The main filter of a clean bench is changed from behind. This part frames the service opening and is the seat for its removable cover. Heights are from the top of the stand; depths from the rear faces of the cabinet's posts.

- Steel posts 800 mm apart, 30 mm deep. The back panel's flange lies at 645 mm height.
- The plenum floor meets the part at 30 mm height.
- The cabinet's weight must pass through its side sills, not through this part.
- A filter 762 mm wide comes straight out, and so do its upright clamps, which reach from 40.5 to 549.5 mm.
- The cover's inner face is 1.2 mm deep. Its foam, 10 mm wide and 7 mm thick, must be squeezed 25 to 40% whoever tightens the screws.
- Eight M4 cover screws: 125 and 375 mm either side of the middle, at 17.5 and 629.5 mm height.
- Air pressure inside: 340 Pa.
- 1,000 a year.

A seal that doesn't depend on the fitter needs a solid stop. The sealing face lies 6 mm deep, 4.8 mm from the cover. Press-in standoffs in eight 7.1 mm holes fill that gap, so the 7 mm foam is always squeezed by 2.2 / 7 = 31%.

The opening is 770 x 576 mm. The filter passes with 4 mm on each side, and the clamps clear the lower edge by 5 mm. At the sides 15 mm of sheet is left, enough for the 10 mm foam. The strips above and below are 33.5 mm, because the screws lie there, outside the foam.

Air pushes on the cover with 340 x 0.77 x 0.576 = 151 N, or 19 N a screw. Legs 24 mm deep along the top and bottom keep those strips straight.

The part starts 2 mm above the stand, so the sills touch first. It is 1.2 mm DC01, laser cut, bent, welded to the posts and powder-coated.

The part in OpenSCAD (millimetres):

```openscad
// Back frame. z = 0 is its lower edge, 2 mm above the stand; y = 0 is its sealing face,
// 6 mm in from the rear faces of the posts, and +y points into the cabinet.

$fn = 96;
eps = 0.01;

TUBE = 30;
T = 1.2;
T_HEAVY = 2;
STANDOFF_M4 = 7.1;
WIDTH = 860;
STAND_H = 555;
INNER = WIDTH - 2 * TUBE;
Z_STAND = 110;
BACK_H = 645;
Z_BASE = Z_STAND + STAND_H;
Z_SEAM = Z_BASE + BACK_H;
COVER_GAP = 1;
COVER_FOOT = 3;
COVER_POST = 6;
COVER_SEAL = COVER_POST - T;  // the cover seats on standoffs, its foam squeezed by 31%
COVER = [INNER - 2 * COVER_GAP, BACK_H - COVER_GAP - COVER_FOOT];
Z_COVER = Z_BASE + COVER_FOOT + COVER[1] / 2;
COVER_SCREWS = [for (x = [-375, -125, 125, 375], z = [-306, 306]) [x, z]];
HATCH = [770, 576];
Z_BACK_FRAME = Z_BASE + 2;

module rounded(size, r, center = false) {
    offset(r = r) offset(delta = -r) square(size, center = center);
}

// Bent sheet along x; the section is drawn in (y, z).
module folded(length) {
    rotate([90, 0, 90])
        linear_extrude(length, center = true)
            children();
}

// Round holes through the sheet that lies on the XZ plane.
module pierce(d, places, depth = T_HEAVY) {
    for (p = places)
        translate([p[0], 0, p[1]])
            rotate([90, 0, 0])
                cylinder(d = d, h = 2 * depth, center = true);
}

// Channel section, open towards +y, with a middle bend radius of 1.5 t.
module channel(height, leg, t = T) {
    intersection() {
        square([leg, height]);
        difference() {
            rounded([2 * leg, height], 2 * t);
            translate([t, t]) rounded([2 * leg, height - 2 * t], t);
        }
    }
}

difference() {
    folded(INNER)
        channel(Z_SEAM - Z_BACK_FRAME, TUBE - T - COVER_SEAL);

    translate([0, 0, Z_COVER - Z_BACK_FRAME]) {
        translate([0, T + eps, 0])
            rotate([90, 0, 0])
                linear_extrude(T + 2 * eps)
                    rounded(HATCH, 3, center = true);
        pierce(STANDOFF_M4, COVER_SCREWS);
    }
}
```
